- The stiff base of a round padded seat. Datum: its underside, at the centre.
- Below: a metal bracket with four arms at 90°, each 23 mm wide and reaching 130 mm. An M6 screw comes up through each arm on a 69 mm radius and ends 18.3 mm above the datum. It goes into a tee nut pressed in from above, with a 7.7 mm barrel.
- Above: a foam pad, glued on. Air must be able to leave it when the player sits down.
- Around: a 1 mm vinyl cover, pulled over the rim and 18 mm under, held by staples with 8 mm legs. The covered seat is 345 mm across.
- Load: 1,100 N, up to 90 mm off centre in any direction, also between two arms.
- 20,000 a year.

Plywood holds staples and tee nuts and comes flat in stock sheets, so the board is a disc routed from 18 mm ply. Its 343 mm diameter leaves 1 mm all round for the cover.

The worst load falls midway between two arms, on a span of about 180 mm. If a strip 100 mm wide took all of it, the stress would be 1,100 × 180 / 4 / 5,400 = 9 MPa, low for plywood. A 12 mm sheet would bend 3.4 times as much, and the screws would stick out of it into the foam.

Four 8 mm holes take the tee nuts. Four more of the same size, on a 50 mm radius between the arms, let the foam breathe; one cutter makes all eight. The lower rim is rounded to 5 mm, so the cover isn't pulled over a sharp edge. The upper rim stays square against the foam.

CAD program (FreeCAD, mm):

```python
"""Board."""

import math

import FreeCAD as App
import Part
from FreeCAD import Vector

BOSS_AT = 69
SEAT_D = 345
COVER_T = 1
BOARD_T, BOARD_EDGE = 18, 5
VENT_AT, VENT_ANGLE = 50, 45
TEE_HOLE = 8
BOARD_R = SEAT_D / 2 - COVER_T

board = Part.makeCylinder(BOARD_R, BOARD_T)
bottom_edges = [e for e in board.Edges if e.BoundBox.ZMax < BOARD_T / 2]
board = board.makeFillet(BOARD_EDGE, bottom_edges)

holes = []
for radius, start in ((BOSS_AT, 0), (VENT_AT, VENT_ANGLE)):
    for i in range(4):
        angle = math.radians(start + i * 90)
        pos = Vector(radius * math.cos(angle), radius * math.sin(angle), -1)
        holes.append(Part.makeCylinder(TEE_HOLE / 2, BOARD_T + 2, pos))

result = board.cut(holes)
Part.show(result)
```
